A small racing quadcopter is built on two identical plates, 15 mm apart. The lower one is turned over end for end, so that each carries two motors. Datum: plate centre, x across, y toward the motors.

- Motors at (±53.5, 45): four M2 screws each, along x and y, on 9 or 12 mm circles. A 4 mm shaft clip turns at the centre.
- M3 posts at (±10.25, ±27), with 5.7 mm screw heads.
- Countersunk M2 board screws at (0, ±18.03) and (±18.03, 0), with 4 mm heads on the outer face.
- A battery holder's key at the centre: its 12.5 x 4.9 mm head enters with the long side along x, then turns a quarter on a 6.2 mm round neck.
- An antenna support 7.2 mm wide rises past the end at y 29.
- Each motor seat takes 3 N of thrust and 20 N knocks.
- Motor wires are taped along the plate.
- At most 15 g; 800 a year, at low cost.

Bending sets this part. Each motor hangs on a straight arm 11.6 mm wide, about 53 mm from its root. At 2 mm thick, a 20 N knock gives 20 x 53 / 7.7 = about 140 MPa, well under the 350 MPa or so that woven glass-epoxy bears. At 3 mm the plate would weigh about 19 g, over the limit.

I choose bare FR4, drilled and routed, then countersunk. It is cheap and does not conduct beside the wires. Carbon would be about twice as stiff. The arms lie along x and y on the sheet, so that glass runs along both.

The motor pads widen to about 24.4 mm and have 2.2 mm slots that span both screw circles, around a 4.5 mm relief. The waist narrows to 22.6 mm, and two ears carry the outer board screws. The central window is 12.8 x 5.2 mm, with bulges for the key's round neck. A V notch in each end clears the antenna support.

The model, in CadQuery:

```python
"""Frame plate. One part serves twice: on top, and turned over end for end below. It is made with its arms along x and y, on the weave."""

from math import cos, radians, sin, sqrt, tan
import cadquery as cq

plate_t = 2
motor_x, motor_y = 53.5, 45
arm_angle, arm_w = 45, 11.6
pad_w, pad_back, pad_tip, pad_flank = 25.2, 1.3, 12.6, 30  # the pad is widest pad_back short of the motor
pad_r, pad_neck_r = 2.5, 6
motor_circles, motor_slot_w = (9, 12), 2.2  # M2 motor mounts on 9 and 12 mm bolt circles
shaft_relief_d = 4.5
notch_y, notch_r = 25.4, 2.5  # V between the two lobes of each end
lobe_y, lobe_x, lobe_side_y, lobe_r = 30.2, (7.2, 12), 27.4, 2
waist_x, waist_y, waist_r = 11.3, 12, 50
arm_root_r = 3.2
ear_r, ear_neck_r, ear_root_r = 3.8, 2, 5
window_l, window_w, window_r, window_d, window_blend_r = 12.8, 5.2, 1, 6.2, 3  # keyhole for the battery loop
stack_pitch = 25.5  # standard 25.5 x 25.5 M2 flight controller pattern, turned 45 degrees
stack_hole_d, stack_sink_d = 2.2, 4.2
post_x, post_y, post_hole_d = 10.25, 27, 3.2
stack_r = stack_pitch / sqrt(2)
stack_spots = [(0, -stack_r), (stack_r, 0), (0, stack_r), (-stack_r, 0)]
post_spots = [(-post_x, -post_y), (post_x, -post_y), (post_x, post_y), (-post_x, post_y)]
motor_spots = [(motor_x, motor_y), (-motor_x, motor_y)]
slot_at, slot_l = sum(motor_circles) / 4, (motor_circles[1] - motor_circles[0]) / 2
weave = arm_angle  # the laminate's warp and fill run along the two arms


def on_arm(along, across):
    """A point of the +x arm, measured from its motor seat."""
    c, s = cos(radians(arm_angle)), sin(radians(arm_angle))
    return motor_x + along * c + across * s, motor_y + along * s - across * c


def on_waist(y):
    """A point of the body's hollow flank."""
    return waist_x + waist_r - sqrt(waist_r**2 - (abs(y) - waist_y) ** 2), y


def round_corners(sketch, corners):
    """Rounds the sketch's corner at each (point, radius), and its mirror image across x = 0."""
    for (x, y), radius in corners:
        pair = cq.selectors.NearestToPointSelector((x, y, 0)) + cq.selectors.NearestToPointSelector((-x, y, 0))
        sketch.vertices(pair).fillet(radius).reset()


def plate_outline():
    slope, flank = tan(radians(arm_angle)), tan(radians(pad_flank))
    neck = -pad_back - (pad_w - arm_w) / 2 / flank
    tip = pad_w / 2 - (pad_back + pad_tip) * flank
    necks = [on_arm(neck, -arm_w / 2), on_arm(neck, arm_w / 2)]
    pad = [on_arm(-pad_back, -pad_w / 2), on_arm(pad_tip, -tip), on_arm(pad_tip, tip), on_arm(-pad_back, pad_w / 2)]
    arm_root = (waist_x, necks[0][1] - (necks[0][0] - waist_x) * slope)
    edge_start, edge_dir = cq.Vector(*necks[1]), cq.Vector(-1, -slope).normalized()
    to_ear = cq.Vector(stack_r, 0) - edge_start
    run = to_ear.dot(edge_dir)
    ear_neck = (edge_start + edge_dir * (run - sqrt(ear_r**2 + run**2 - to_ear.Length**2))).toTuple()[:2]
    ear_root = on_waist(-ear_r)
    rear_lobe = [(0, notch_y), *((x, lobe_y) for x in lobe_x), on_waist(lobe_side_y)]
    front_lobe = [(x, -y) for x, y in reversed(rear_lobe)]
    wire = (
        cq.Workplane("XY")
        .polyline(rear_lobe)
        .radiusArc(arm_root, -waist_r)
        .polyline([necks[0], *pad, necks[1], ear_neck], includeCurrent=True)
        .threePointArc((stack_r + ear_r, 0), (stack_r, -ear_r))
        .lineTo(*ear_root)
        .radiusArc(front_lobe[0], -waist_r)
        .polyline(front_lobe[1:], includeCurrent=True)
        .mirrorY()
        .val()
    )
    outline = cq.Sketch().face(wire)
    round_corners(outline, [(p, pad_r) for p in pad] + [(p, pad_neck_r) for p in necks])
    round_corners(outline, [(p, lobe_r) for p in rear_lobe[1:] + front_lobe[:-1]])
    round_corners(outline, [(rear_lobe[0], notch_r), (front_lobe[-1], notch_r)])
    round_corners(outline, [(arm_root, arm_root_r), (ear_neck, ear_neck_r), (ear_root, ear_root_r)])
    return outline


def window_outline():
    bulge_x = sqrt(window_d**2 - window_w**2) / 2
    window = (
        cq.Sketch()
        .rect(window_l, window_w)
        .vertices()
        .fillet(window_r)
        .reset()
        .circle(window_d / 2)
        .clean()
    )
    round_corners(window, [((bulge_x, side * window_w / 2), window_blend_r) for side in (1, -1)])
    return window


plate = (
    cq.Workplane("XY")
    .placeSketch(plate_outline())
    .extrude(plate_t)
    .cut(cq.Workplane("XY").placeSketch(window_outline()).extrude(plate_t))
    .cut(cq.Workplane("XY").pushPoints(post_spots).circle(post_hole_d / 2).extrude(plate_t))
)
for x, y in motor_spots:
    plate = plate.cut(
        cq.Workplane("XY", origin=(x, y, 0))
        .circle(shaft_relief_d / 2)
        .polarArray(slot_at, 0, 360, 4)
        .slot2D(slot_l + motor_slot_w, motor_slot_w)
        .extrude(plate_t)
    )
plate = (
    plate.copyWorkplane(cq.Workplane("XY", origin=(0, 0, plate_t)))
    .pushPoints(stack_spots)
    .cskHole(stack_hole_d, stack_sink_d, 90)
)

result = plate.rotate((0, 0, 0), (0, 0, 1), -weave)
```
